Design the large gear that takes a motor's drive to the hollow input of a robot's main reducer, running in grease at 750 rpm. Take the end face of the reducer's input hub as datum: the hub is 109.96 mm in diameter, with a 76 mm bore and six M6 tapped holes on a 94 mm circle. A fixed tube of 70 mm diameter passes up through the middle. The mating pinion has 24 teeth of module 2.5, stands 150 mm from the axis and covers the band from 4 mm below the datum to 22 mm above it. The chamber is 262 mm across, and fixed screw heads begin 23 mm above the datum. Peak torque on the gear is 85 N m. 150 are needed each year.

Centre distance and pinion fix 96 teeth, so the gear is 245 mm across and clears the chamber by 8.5 mm. At 85 N m the teeth carry 85 / 0.12 = 710 N, about 30 MPa at their roots over a 24 mm face. Wear matters more than strength, so I use 16MnCr5, turned, hobbed and case-hardened. The teeth are not ground.

A 110 mm recess, 3 mm deep, fits over the hub and centres the gear; it is ground after hardening. Behind it is a 14 mm web with a 76 mm bore, which leaves 3 mm round the fixed tube.

Six M6 screws hold the web. Even at 10 kN each and friction of 0.12 they carry 340 N m. Their heads lie in a 190 mm recess 7 mm deep, so they stay below the top face, which is 21 mm above the hub's end and 2 mm under the fixed screws.

The model, in FreeCAD:

```python
"""A1 wheel, the large gear. z points up from its lower face; the end face of the reducer's hub, the datum, lies at z = 3."""

import math
import FreeCAD as App
import Part
from FreeCAD import Vector

CLEAR = {3: 3.4, 4: 4.5, 5: 5.5, 6: 6.6, 8: 9, 10: 11, 12: 13.5, 20: 22}
LEAD_IN = 0.5
Z = Vector(0, 0, 1)


def sin(angle):
    return math.sin(math.radians(angle))


def cos(angle):
    return math.cos(math.radians(angle))


def polar(radius, angle):
    return radius * cos(angle), radius * sin(angle)


def ring(pcd, count, start=0):
    return [polar(pcd / 2, start + 360 * k / count) for k in range(count)]


A1_GEAR_BORE = 76
A1_MODULE = 2.5
A1_WHEEL_TEETH = 96
A1_INPUT_D, A1_WHEEL_BOLTS = 110, ring(94, 6)
A1_WHEEL_D, A1_WHEEL_WIDTH = A1_MODULE * (A1_WHEEL_TEETH + 2), 24


def revolved(outline):
    """Revolves an outline of (diameter, z) about the z axis."""
    points = [Vector(d / 2, 0, z) for d, z in outline]
    half = Part.Face(Part.makePolygon(points + points[:1]))
    return half.revolve(Vector(0, 0, 0), Z, 360)


def gap_edge(module, teeth, radius, backlash=0):
    """The angle from the middle of a tooth gap to its involute flank, 20 degrees; the backlash is in modules."""
    rolled = [math.tan(a) - a for a in (math.acos(min(module * teeth / 2 * cos(20) / radius, 1)), math.radians(20))]
    return math.degrees((math.pi / 2 + backlash) / teeth + rolled[0] - rolled[1])


def cut_teeth(blank, module, teeth, width):
    """Involute teeth, with a tooth on x and a backlash of 0.08 module."""
    pitch = module * teeth / 2
    base, root, tip = pitch * cos(20), pitch - 1.25 * module, pitch + 1.15 * module

    def flank(radius, side):
        return Vector(*polar(radius, side * gap_edge(module, teeth, radius, 0.08)), 0)

    low = max(base, root + 0.3 * module)
    outline = Part.Wire([
        Part.LineSegment(flank(low, 1), flank(root, 0.8)).toShape(),
        Part.LineSegment(flank(root, 0.8), flank(root, -0.8)).toShape(),
        Part.LineSegment(flank(root, -0.8), flank(low, -1)).toShape(),
        Part.Arc(flank(low, -1), flank(pitch, -1), flank(tip, -1)).toShape(),
        Part.LineSegment(flank(tip, -1), flank(tip, 1)).toShape(),
        Part.Arc(flank(tip, 1), flank(pitch, 1), flank(low, 1)).toShape(),
    ])
    gap = Part.Face(outline).extrude(Vector(0, 0, width))
    gaps = [gap.rotated(Vector(0, 0, 0), Z, (180 + 360 * k) / teeth) for k in range(teeth)]
    return blank.cut(gaps)


# The outside, then the bore from the top down, with a lead-in on each edge
wheel = revolved([
    (A1_WHEEL_D - 2 * LEAD_IN, 0),
    (A1_WHEEL_D, LEAD_IN),
    (A1_WHEEL_D, A1_WHEEL_WIDTH - LEAD_IN),
    (A1_WHEEL_D - 2 * LEAD_IN, A1_WHEEL_WIDTH),
    (190 + 2 * LEAD_IN, A1_WHEEL_WIDTH),
    (190, A1_WHEEL_WIDTH - LEAD_IN),
    (190, 17),
    (A1_GEAR_BORE + 2 * LEAD_IN, 17),
    (A1_GEAR_BORE, 17 - LEAD_IN),
    (A1_GEAR_BORE, 3 + LEAD_IN),
    (A1_GEAR_BORE + 2 * LEAD_IN, 3),
    (A1_INPUT_D, 3),
    (A1_INPUT_D, LEAD_IN),
    (A1_INPUT_D + 2 * LEAD_IN, 0),
])
# Turn the seam of the blank into a tooth gap, so that it splits no tooth
wheel = wheel.rotated(Vector(0, 0, 0), Z, 180 / A1_WHEEL_TEETH)

wheel = wheel.cut([Part.makeCylinder(CLEAR[6] / 2, 14 + 0.5, Vector(x, y, 17 - 14)) for x, y in A1_WHEEL_BOLTS])
wheel = cut_teeth(wheel, A1_MODULE, A1_WHEEL_TEETH, A1_WHEEL_WIDTH)

result = wheel
Part.show(result)
```
